This is the lower half of a model aircraft servo's housing. The origin is the middle of its joint with the cover; x runs along the case, z up.

- Pass through a 23.5 x 12.5 mm cut-out, at most 18 mm deep.
- Support the drive's deck, 20.9 x 9.9 mm, at its corners at z -0.7. Between x -8.2 and 7.2, skirts of the same width, tapered 0.8 degrees a side, reach z -4.7; two legs below them, at x 5.2, reach the board at z -10.7. Everything enters from above.
- Clear a round motor, 10 mm across with two flats 8 mm apart in y, at x -5.1. Its 3.6 mm rear boss ends at z -14.4, and terminals at x -2.9, y ±2.9 at z -14.8. Back up the boss.
- Back up a 9.1 x 9.4 mm circuit board centred at x 4.85, underside z -11.5. Its two +x corners are notched to a radius of 1.9 mm about the screws' axes.
- Take four 1.2 mm thread-forming screws at x ±10.2, y ±4.7, ending at z -4.2.
- Hold a soft cable relief in the +x wall at z -10.1: groove 1.0 mm wide, core 4.8 x 2.4 mm. It arrives with the drive, whose tongue fills the space above.
- 100,000 a year.

Everything drops in from above, so the tub can be one PA6 moulding with a plain core. I leave the relief's slot open up to the joint: the relief slides down it, and no side core is needed. The slot is 4.6 mm wide at the relief and opens by 1 degree a side, so it squeezes the groove by 0.1 mm a side.

The wall is 1.0 mm with 0.8 degrees of draft, matching the skirts, and makes the outside 23 x 12 x 16.1 mm. Corner posts of 1.4 mm radius stop 0.7 mm below the joint and carry the deck. Their 0.95 mm pilot holes end 5.1 mm below the joint, past the screws' ends. Beside the screws' clearance holes the wall is only 0.65 mm, which nylon can fill.

A ring on the floor stops 0.3 mm short of the motor's boss, and four ledges 0.1 mm short of the board. They back both up under a push without lifting the drive off its posts.

The part in CadQuery (millimetres):

```python
"""Lower case. Here z runs up from its underside, so the joint with the cover is at SEAM_Z, 16.1."""

from math import radians, tan
import cadquery as cq

CASE_L, CASE_W = 23.0, 12.0
SEAM_Z = 16.1
WALL = 1.0  # down to 0.65 at the screws, which nylon fills and ABS doesn't
TUB_DRAFT, DRAFT = 0.8, 0.6
TUB_R = 1.0
INSIDE_R = 0.3
PIN_X = -0.1
SCREW_X, SCREW_Y = 10.2, 4.7
SCREW_PITCH = 0.3
SCREW_CLEAR_D, PILOT_D, PILOT_Z, POST_R = 1.3, 0.95, 11.0, 1.4
CORNERS = [(sx * SCREW_X, sy * SCREW_Y) for sx in (-1, 1) for sy in (-1, 1)]
MOTOR_PINION, FIRST_WHEEL = (0.2, 9, 0.45, 0), (0.2, 41, -0.45, 0.045)
MOTOR_X = PIN_X - MOTOR_PINION[0] * (MOTOR_PINION[1] + FIRST_WHEEL[1]) / 2
LEAD_IN = 0.3
LEAD_R = 0.15
DECK_Z = 15.4
MOTOR_L = 12.0
MOTOR_Z = 14.3
MOTOR_BOSS_D = 3.6
MOTOR_CAP_H = 0.6
MOTOR_END_GAP = 0.3
WIRE_D = 1.2
RELIEF_Z = 6.0
RELIEF_R = 0.7
FLANGE_T = 0.8
SLOT_W = 4.6
SLOT_H = 2.2
SLOT_DRAFT = 1
RELIEF_X = CASE_L / 2 - WALL - (SEAM_Z - RELIEF_Z) * tan(radians(TUB_DRAFT))
BOARD_T = 0.8
BOARD_Z = RELIEF_Z - WIRE_D / 2 - BOARD_T
LEDGE_XS, LEDGE_T, LEDGE_Y, LEDGE_GAP = (2.8, 7.6), 0.9, 4.0, 0.1


def level(z):
    return cq.Workplane("XY", origin=(0, 0, z))


def lead_slot(foot):
    """The slot in the tub's end wall as (y, z), from foot up to the seam, where it is widest."""
    low, high = (SLOT_W / 2 + (z - RELIEF_Z) * tan(radians(SLOT_DRAFT)) for z in (foot, SEAM_Z))
    return [(-low, foot), (low, foot), (high, SEAM_Z), (-high, SEAM_Z)]


def slot_room():
    return (
        cq.Workplane("YZ", origin=(RELIEF_X - FLANGE_T, 0, 0))
        .polyline(lead_slot(RELIEF_Z - SLOT_H / 2))
        .close()
        .extrude(3 * WALL)
        .edges("|X and <Z")
        .fillet(RELIEF_R)
    )


def shell_room(end_z, post_z, post_r, slope):
    """The inside of a shell from the seam to end_z, less the corner posts that begin at post_z."""

    def plan(z):
        lean = 2 * (SEAM_Z - z) * tan(radians(slope))
        growth = (post_z - z) * tan(radians(slope))
        return (
            cq.Sketch()
            .rect(CASE_L - 2 * WALL - lean, CASE_W - 2 * WALL - lean)
            .push(CORNERS)
            .circle(post_r + growth, mode="s")
            .reset()
            .clean()
            .vertices()
            .fillet(2 * INSIDE_R - growth)
            .reset()
        )

    room = (
        level(end_z)
        .placeSketch(plan(end_z), plan(post_z).moved(cq.Location(cq.Vector(0, 0, post_z - end_z))))
        .loft(ruled=True)
        .edges("<Z")
        .fillet(INSIDE_R)
    )
    mouth = level(SEAM_Z).rect(CASE_L - 2 * WALL, CASE_W - 2 * WALL).extrude(post_z - SEAM_Z, taper=slope)
    return room.union(mouth)


room, slot = shell_room(WALL, DECK_Z, POST_R, TUB_DRAFT), slot_room()
tub = (
    level(SEAM_Z)
    .rect(CASE_L, CASE_W)
    .extrude(-SEAM_Z, taper=TUB_DRAFT)
    .edges("not >Z")
    .fillet(TUB_R)
    .cut(room)
)

# Lead-in for the deck
tub = tub.cut(
    level(SEAM_Z)
    .rect(CASE_L - 2 * (WALL - LEAD_R), CASE_W - 2 * (WALL - LEAD_R))
    .extrude(-LEAD_IN, taper=30)
)

# Ledges under the board
ledge_h = BOARD_Z - WALL / 2
ledge_lean = 2 * ledge_h * tan(radians(DRAFT))
tub = tub.union(
    level(BOARD_Z - LEDGE_GAP - ledge_h)
    .pushPoints([(x, side * (LEDGE_Y + WALL / 2)) for x in LEDGE_XS for side in (-1, 1)])
    .rect(LEDGE_T + ledge_lean, WALL + ledge_lean)
    .extrude(ledge_h, taper=DRAFT)
)

# Pad under the motor's rear bearing
tub = tub.union(
    level(WALL)
    .center(MOTOR_X, 0)
    .circle(MOTOR_BOSS_D / 2)
    .circle(MOTOR_BOSS_D / 2 - 0.7)
    .extrude(MOTOR_Z - MOTOR_L - MOTOR_CAP_H - MOTOR_END_GAP - WALL)
)

# Pilot holes of the case screws
screw_hole = (
    cq.Workplane("XZ")
    .polyline(
        [
            (0, PILOT_Z),
            (PILOT_D / 2, PILOT_Z),
            (PILOT_D / 2, DECK_Z - SCREW_PITCH),
            (SCREW_CLEAR_D / 2, DECK_Z),
            (SCREW_CLEAR_D / 2, SEAM_Z),
            (0, SEAM_Z),
        ]
    )
    .close()
    .revolve(360, (0, 0, 0), (0, 1, 0))
)
for x, y in CORNERS:
    tub = tub.cut(screw_hole.translate((x, y, 0)))

# The strain relief slides down this slot with the drive, and the frame's tongue shuts it
tub = tub.cut(slot)

result = tub
```
